- Closes one side of a robot's forearm over a belt drive. Both sides need one, and their belts differ in length.
- Lengths run from the wrist's centre back toward the elbow, heights from the forearm's middle line.
- The seat is a flat face with a nose of radius 44.1 mm round the wrist's centre and a straight end at 227 mm, 101.2 mm high. A gasket lies on it.
- M3 threads, 5 mm deep: at −40.5, 0; 32, ±41; 122, ±43.5; and 213, ±46.
- Pulleys stand 5.2 mm above the gasket. At 80 mm the wider belt reaches 13.5 mm above and below the middle line.
- The gasket's top is 51.8 mm from the forearm's roll axis, and all must stay within 80 mm of that axis.
- Users screw light brackets to it, with two M4 at 80, ±19.
- Dry, dusty rooms. 800 a year.

One shape can serve both sides if it is the same above and below the middle line, so I make it so and turn one over. It is a shallow shell, sand-cast in A356, with its seat milled and its outside painted.

The cover is 9.5 mm deep with a 3.2 mm wall. Its roof then clears the pulleys by 1.1 mm, and its outer corners stay about 2 mm inside the 80 mm limit. The sides lean by 4°, which also lets the pattern out of the sand. The outline follows the seat's: it is 0.1 mm inside it at the nose, runs out flush with it along the sides toward the elbow, and is 0.5 mm inside it at the straight end.

The seven screws sit in notches in the edge, 5 mm above the seat. Their heads stay below the top face, and M3 x 10 leaves about 4 mm of thread.

A 3.2 mm wall is too thin for M4, so each bracket thread has a boss inside and is 5.4 mm long. The bosses are shifted 1.5 mm outward from their threads, which keeps them 1.4 mm off the belt.

CAD program (build123d, mm):

```python
"""Forearm cover. x runs toward the elbow, with the wrist's centre at x = -338; y is the height from the middle line. The seat is z = 0, and the outside looks to +z."""

import math
from typing import NamedTuple
from build123d import *

FOREARM = 338
BASE = Location()
STOCK = 2
LEAD_IN = 0.5
CLEAR = {2.5: 2.9, 3: 3.4, 4: 4.5, 5: 5.5, 6: 6.6, 8: 9, 10: 11}
HEAD = {2.5: 4.5, 3: 5.5, 4: 7, 5: 8.5, 6: 10, 8: 13, 10: 16}


class Holes(NamedTuple):
    """Holes that go down from a face. kind: drill, tap, tap through, ream, spot (flat bottom), seat (a fit, with a lead-in) or undercut (behind a smaller bore).
    above: metal that is cleared over the face; cored: the size at which the hole is cast."""
    face: Location
    at: list
    d: float
    depth: float
    kind: str = "drill"
    above: float = 0
    cored: float = 0


class Flat(NamedTuple):
    """A milled face: all that stands over the box (u0, v0, u1, v1) goes."""
    face: Location
    box: tuple
    above: float


class Pocket(NamedTuple):
    """A milled pocket over the floor `face`, inside an outline of circles."""
    face: Location
    outline: list
    above: float


def facing(way, x=0, y=0, z=0):
    """The face through a point that looks along an axis; on upright faces v is z."""
    normal, u = {"+X": ((1, 0, 0), (0, 1, 0)), "-X": ((-1, 0, 0), (0, -1, 0)), "+Y": ((0, 1, 0), (-1, 0, 0)),
                 "-Y": ((0, -1, 0), (1, 0, 0)), "+Z": ((0, 0, 1), (1, 0, 0)), "-Z": ((0, 0, -1), (1, 0, 0))}[way]
    return Plane((x, y, z), x_dir=u, z_dir=normal).location


def up(z):
    return Pos(0, 0, z)


def polar(r, degrees):
    return r * math.cos(math.radians(degrees)), r * math.sin(math.radians(degrees))


def ring(count, circle, first=None):
    """Points round a circle, half a step off the axes unless `first` says otherwise."""
    return [polar(circle / 2, (180 / count if first is None else first) + 360 * k / count) for k in range(count)]


CAP_R = 59
CAP_DEPTH = 13
CAP_SCREWS = ring(4, 80, 60)
COVER_WALL = 3.5
SCREW_NOTCH = 8
TAP_RING = (13, 2)
FORE_REAR = -111
FORE_COVER_DEPTH = 9.5
NOSE_R = 45
FORE_HALF = 51.5
FORE_COVER = [(FORE_REAR - 4.5, -FORE_HALF + 5, 4), (FORE_REAR - 4.5, FORE_HALF - 5, 4), (-FOREARM, 0, NOSE_R - 1)]
FORE_COVER_SCREWS = [(-FOREARM - 40.5, 0), *[(y, side * z) for y, z in ((-306, 41), (-216, 43.5), (-125, 46)) for side in (-1, 1)]]
FORE_COVER_TAPS = [(-258, -19), (-258, 19)]


def hull(circles, grow=0):
    """The outline that runs anticlockwise round circles (u, v, r) on their tangents; a negative r is a hollow."""
    circles = [(Vector(u, v), max(r + grow, 0.5) if r > 0 > grow else r + grow) for u, v, r in circles]
    if len(circles) == 1:
        return Wire.make_circle(circles[0][1], Plane(circles[0][0]))
    pairs = list(zip(circles, circles[1:] + circles[:1]))
    normals = [math.degrees(math.atan2((b - a).Y, (b - a).X) - math.acos((ra - rb) / (b - a).length)) for (a, ra), (b, rb) in pairs]
    edges = []
    for ((a, ra), (b, rb)), before, after in zip(pairs, normals[-1:] + normals, normals):
        sweep = (after - before) % 360 if ra > 0 else -((before - after) % 360)
        edges.append(Edge.make_three_point_arc(*(a + Vector(polar(ra, before + sweep * t)) for t in (0, 0.5, 1))))
        edges.append(Edge.make_line(a + Vector(polar(ra, after)), b + Vector(polar(rb, after))))
    return Wire(edges)


def slab(circles, face, z0, z1, grow=0, top_grow=None):
    """An outline on a face, raised from z0 to z1; with top_grow its sides lean."""
    if top_grow is None:
        return Solid.extrude(Face(hull(circles, grow)), (0, 0, z1 - z0)).moved(face * up(z0))
    return Solid.make_loft([hull(circles, grow).moved(face * up(z0)), hull(circles, top_grow).moved(face * up(z1))], ruled=True)


def block(x0, y0, z0, x1, y1, z1):
    return Solid.make_box(x1 - x0, y1 - y0, z1 - z0, Plane((x0, y0, z0)))


def softened(solid, radius, axis=Axis.X, ends=(0, -1)):
    """Rounds the rims of a solid's end faces."""
    faces = solid.faces().sort_by(axis)
    return solid.fillet(radius, [edge for k in ends for edge in faces[k].edges()])


def chamfered(profile):
    """The corners (r, z) of a turned profile; a third number breaks that corner."""
    points = []
    for before, here, after in zip(profile[-1:] + profile, profile, profile[1:] + profile[:1]):
        corner = Vector(here[:2])
        points += [corner + (Vector(other[:2]) - corner).normalized() * here[2] for other in (before, after)] if here[2:] else [corner]
    return [(round(p.X, 4), round(p.Y, 4)) for p in points]


def turn(profile, face=BASE, mode=Mode.ADD):
    """Feature: a profile revolved about the z of a face."""
    with BuildSketch(Plane.XZ) as half:
        Polygon(*chamfered(profile), align=None)
    add(Solid.revolve(half.sketch.face(), 360, Axis.Z).moved(face), mode=mode)


def cutters(cut):
    """The room that a flat, a pocket or a set of holes takes."""
    if isinstance(cut, Flat):
        return [block(*cut.box[:2], 0, *cut.box[2:], cut.above).moved(cut.face)]
    if isinstance(cut, Pocket):
        return [slab(cut.outline, cut.face, 0, cut.above)]
    r = cut.d / 2
    mouth = [(r, -LEAD_IN), (r + LEAD_IN, 0)] if cut.kind == "seat" else [(r, cut.above)]
    half = Wire.make_polygon([(x, 0, z) for x, z in ((0, -cut.depth), (r, -cut.depth), *mouth, (0, mouth[-1][1]))])
    return [Solid.revolve(Face(half), 360, Axis.Z).moved(cut.face * Pos(*at)) for at in cut.at]


def machine(cuts):
    """Feature: a piece's flats and pockets, then its bores, then its holes."""
    stage = lambda cut: 0 if not isinstance(cut, Holes) else 1 if cut.kind in ("spot", "seat") else 2
    for k in sorted({stage(cut) for cut in cuts.values()}):
        add([tool for cut in cuts.values() if stage(cut) == k for tool in cutters(cut)], mode=Mode.SUBTRACT, clean=k < 2)


def sunk(face, at, thread, depth, above=0):
    """Counterbores for socket heads."""
    return Holes(face, at, {2.5: 5, 3: 6, 4: 8, 5: 10, 6: 11}[thread], depth, "spot", above)


class Cover(NamedTuple):
    outline: list
    depth: float
    lean: float  # of the sides, degrees
    edge: float
    wall: float
    screws: list
    thread: float
    screw_seat: float
    taps: list = []  # blind, for the user's brackets
    tap_boss: tuple = (10, 0)  # its depth, and how far it is shifted from its thread, away from the belt's line
    tap_ring: float = 0  # its height outside
    notch: float = SCREW_NOTCH


SHOULDER_CAP = Cover([(0, 0, CAP_R)], CAP_DEPTH, 12, 8, COVER_WALL, CAP_SCREWS, 4, 8)
FOREARM_COVER = Cover(FORE_COVER, FORE_COVER_DEPTH, 4, 2.5, 3.2, FORE_COVER_SCREWS, 3, 5, FORE_COVER_TAPS, (9, 1.5), notch=6.4)


def cover_outside(c):
    lean = math.tan(math.radians(c.lean))
    with BuildPart() as p:
        add(softened(slab(c.outline, BASE, -STOCK, c.depth, STOCK * lean, -c.depth * lean), c.edge, Axis.Z, [-1]))
        for at in c.taps if c.tap_ring else []:
            turn([(0, 0), (TAP_RING[0] / 2 + 1, 0), (TAP_RING[0] / 2 - 0.5, c.tap_ring), (0, c.tap_ring)], Pos(*at, c.depth))
    return p.part


def cover_core(c):
    lean, roof = math.tan(math.radians(c.lean)), c.depth - c.wall
    with BuildPart() as p:
        add(softened(slab(c.outline, BASE, -STOCK, roof, STOCK * lean - c.wall, -roof * lean - c.wall), max(c.edge - c.wall, 0.3), Axis.Z, [-1]))
        add([slab([(*at, max(HEAD[c.thread] / 2 + 3.2, c.notch / 2 + 2.7))], BASE, -STOCK - 2, c.depth, 0, 1) for at in c.screws], mode=Mode.SUBTRACT)
        for u, v in c.taps:
            add(slab([(u, v + math.copysign(c.tap_boss[1], v), 5.5)], BASE, c.depth - c.tap_boss[0], c.depth, 0, 0.3), mode=Mode.SUBTRACT)
    return p.part


def cover_cuts(c):
    box, top = hull(c.outline, 30).bounding_box(), up(c.depth)
    cuts = {"seat": Flat(facing("-Z"), (box.min.X, -box.max.Y, box.max.X, -box.min.Y), STOCK + 1),
            "screw holes": Holes(up(c.screw_seat), c.screws, CLEAR[c.thread], c.screw_seat)}
    if c is SHOULDER_CAP:
        cuts["screw pockets"] = sunk(top, c.screws, c.thread, c.depth - c.screw_seat)
    else:  # the screws lie in notches of the edge
        for k, at in enumerate(c.screws):
            outside = hull(c.outline, 1).closest_points(Vector(at))[0]
            cuts[f"screw notch {k + 1}"] = Pocket(up(c.screw_seat), [(*at, c.notch / 2), (outside.X, outside.Y, c.notch / 2)], c.depth - c.screw_seat)
    if c.taps:
        cuts["bracket spots"] = Holes(top * up(c.tap_ring), c.taps, 10, 0.6, "spot")
        cuts["bracket threads"] = Holes(top * up(c.tap_ring), c.taps, 4, c.tap_ring + c.tap_boss[0] - 3, "tap")
    return cuts


c = FOREARM_COVER

with BuildPart() as p:
    add(cover_outside(c))
    add(cover_core(c), mode=Mode.SUBTRACT)
    machine(cover_cuts(c))

result = p.part
```
